Customers mark sensor cables with standard labels, 23 mm long and 4 mm wide. Design a carrier that holds one label on a round cable of 2.9 mm with a soft polyurethane jacket.

It goes on from the side, since both cable ends are already closed, and by hand without tools. It must not slide along by itself, and a deliberate pinch should release it. The label must be readable through it, stay in under vibration, and come out by hand for changing.

Keep within 26 mm along the cable, 8 mm across and 12 mm in height. It sees oil mist and -20 to +60 °C. Each sensor carries two, so 1,000,000 a year.

It is one moulding in translucent PA6: a tube for the label and, under it, two jaws for the cable. Nylon is tough enough to flex at the jaws once it has taken up moisture.

The tube is 23 mm long. Its bore starts at 4.4 mm wide and narrows to 4.05 mm, then to 3.85 mm at two posts. The label slides freely until its edges wedge in the last 1.2 mm. The posts stop it 1.3 mm short of the tube's rear end, so 1.3 mm stands out at the mouth to pull on.

The jaws are 8 mm long and 0.5 to 0.58 mm thick. One ends in a hook, the other in a tongue; their barbs catch by 0.3 mm, and a further pinch of 0.5 mm frees them. Inside, a 2.7 mm cradle squeezes the 2.9 mm jacket against sliding. The jaws are moulded 12 degrees open each, which keeps the barbs apart in the tool and leaves a gap of about 1 mm; the jaws flex as the cable is pushed in.

The model, in CadQuery:

```python
"""Label holder."""

import math

import cadquery as cq

DRAFT = 0.5
TUBE_L, TUBE_W, TUBE_H, TUBE_Z, TUBE_R = 23, 5.3, 3, 4.25, 0.4
MOUTH_W, MOUTH_H = 4.4, 2.1
THROAT_W, THROAT_H = 3.85, 1.7  # at the stops, where the label's edges wedge
WEDGE_X, WEDGE_W, WEDGE_H = 3, 4.05, 1.75  # the label slides freely up to here
POST_X, POST_PITCH, POST_D = 1, 1.7, 0.6
CLIP_X, CLIP_L, CLIP_FLOOR = 6, 8, -2.4
HOOK_BACK, HOOK_FRONT, HOOK_Z, TONGUE_Y = -0.95, 1.25, -4.25, 0.15
JAW_T, JAW_END_T = 0.58, 0.5  # thick enough to fill
JAW, JAW_RADII = [(2, 3), (1.8, 0.4), (2.85, -2.1)], [4, 0.5, 0.35, 0.35, 0.35]  # middle line as y, z; its bends
HOOK = [(-y, z) for y, z in JAW] + [(HOOK_BACK, CLIP_FLOOR), (HOOK_BACK, HOOK_Z), (HOOK_FRONT, HOOK_Z), (HOOK_FRONT, -3.35)]
TONGUE = JAW + [(TONGUE_Y, CLIP_FLOOR), (TONGUE_Y, -3.25)]
HOOK_BARB = [(1.45, -3.3), (0.95, -2.8), (0.6, -3.1), (0.6, -3.3)]
TONGUE_BARB = [(0, -3.35), (0, -3.45), (0.4, -3.85), (0.65, -3.85), (0.9, -3.6), (0.9, -3.35)]
CRADLE_D, CRADLE_L = 2.7, 4  # squeezes the jacket once the clip is latched
CRADLE = [(0.85, -1.4), (2.35, -1), (1.9, 1.4), (0.85, 1.4)]


def rod(d, x0, x1, y=0, z=0):
    """A cylinder along x."""
    return cq.Workplane("YZ", origin=(x0, y, z)).circle(d / 2).extrude(x1 - x0)


def label_room():
    """The tube's bore, which narrows from the free end to the label stops."""
    sections = [
        cq.Workplane("YZ", origin=(x, 0, TUBE_Z)).rect(*size).val()
        for x, *size in ((0, THROAT_W, THROAT_H), (POST_X, THROAT_W, THROAT_H), (WEDGE_X, WEDGE_W, WEDGE_H), (TUBE_L, MOUTH_W, MOUTH_H))
    ]
    return cq.Workplane(obj=cq.Solid.makeLoft(sections, True))


def jaw_section(line, x, thickness):
    """The outline around a jaw's middle line, with its corners bent to JAW_RADII."""
    path = cq.Workplane("YZ", origin=(x, 0, 0)).moveTo(*line[0])
    for before, corner, after, radius in zip(line, line[1:], line[2:], JAW_RADII):
        corner = cq.Vector(*corner)
        back = (cq.Vector(*before) - corner).normalized()
        ahead = (cq.Vector(*after) - corner).normalized()
        reach = radius / math.tan(back.getAngle(ahead) / 2)
        start, end = corner + back * reach, corner + ahead * reach
        path = path.lineTo(start.x, start.y).tangentArcPoint((end.x, end.y), relative=False)
    return path.lineTo(*line[-1]).offset2D(thickness / 2).val()


def clip_jaw(line, barb, side):
    sections = [
        jaw_section(line, CLIP_X + x, thickness)
        for x, thickness in ((-CLIP_L / 2, JAW_END_T), (0, JAW_T), (CLIP_L / 2, JAW_END_T))
    ]
    jaw = cq.Workplane(obj=cq.Solid.makeLoft(sections, True))
    for outline, length in ((barb, CLIP_L), ([(side * y, z) for y, z in CRADLE[::side]], CRADLE_L)):
        jaw = jaw.union(
            cq.Workplane("YZ", origin=(CLIP_X, 0, 0))
            .polyline(outline)
            .close()
            .extrude(length / 2, both=True, taper=DRAFT)
        )
    return jaw.cut(rod(CRADLE_D, 0, TUBE_L))


opened = 0  # degrees that each jaw stands open: 0 draws the clip latched, 12 gives the shape to mould

holder = (
    cq.Workplane("YZ", origin=(0, 0, TUBE_Z))
    .rect(TUBE_W, TUBE_H)
    .extrude(TUBE_L)
    .edges("|X")
    .fillet(TUBE_R)
)
# One jaw ends in a hook, the other in the tongue that latches into it
for line, barb, side in ((HOOK, HOOK_BARB, -1), (TONGUE, TONGUE_BARB, 1)):
    holder = holder.union(clip_jaw(line, barb, side).rotate((0, *line[0]), (side, *line[0]), opened))
holder = holder.cut(label_room())
posts = (
    cq.Workplane("XY", origin=(POST_X, 0, TUBE_Z))
    .rarray(1, POST_PITCH, 1, 2)
    .circle(POST_D / 2)
    .extrude(MOUTH_H / 2, both=True)
)

result = holder.union(posts)
```
